- Purpose: runs on the smooth back of a drive belt and steadies it.
- Datum: the axis of a fixed steel pin, 4 mm in diameter.
- The pin is held in two cheeks 21 mm apart.
- Belt: polyurethane, 20 mm wide, 3.8 mm thick. The roller turns it by only 3.6°, or 5.4° at most.
- A wall stands 19.6 mm from the axis, and the belt must pass between it and the roller.
- Load: up to 93 N from the belt.
- Speed: belt up to 0.1 m/s, in short moves about once a minute.
- No lubrication, because grease would reach the belt. Indoors, dry.
- Ten are needed each year.

With no grease allowed, the roller must be its own bearing. Acetal slides dry on steel, and the duty is mild: 93 N over a 4 mm pin and 20.4 mm of length is 1.1 MPa, with the bore rubbing at under 0.03 m/s. A ball bearing would gain nothing here.

A small roller would normally bend a belt too sharply. This one turns it by 5.4° at most, so 14 mm is enough, and it leaves 12.6 mm to the wall for a 3.8 mm belt.

The length of 20.4 mm covers the whole belt and leaves 0.3 mm to each cheek. The 4.2 mm bore gives 0.2 mm of play, so the roller stays free on the pin. It is a plain ring, turned and bored from rod in one chucking, so that the bore and the outside run true to each other.

The model, in FreeCAD:

```python
"""Tensioner roller."""

import FreeCAD as App
import Part
from FreeCAD import Vector

FIT = 0.2
BELT_W = 20
ROLLER_D = 14
ROLLER_L = BELT_W + 2 * FIT


def ring(bore, outside, length):
    body = Part.makeCylinder(outside / 2, length)
    return body.cut(Part.makeCylinder(bore / 2, length))


ROLLER_BORE = 4.2


def make_tensioner_roller():
    return ring(ROLLER_BORE, ROLLER_D, ROLLER_L)


result = make_tensioner_roller()
Part.show(result)
```
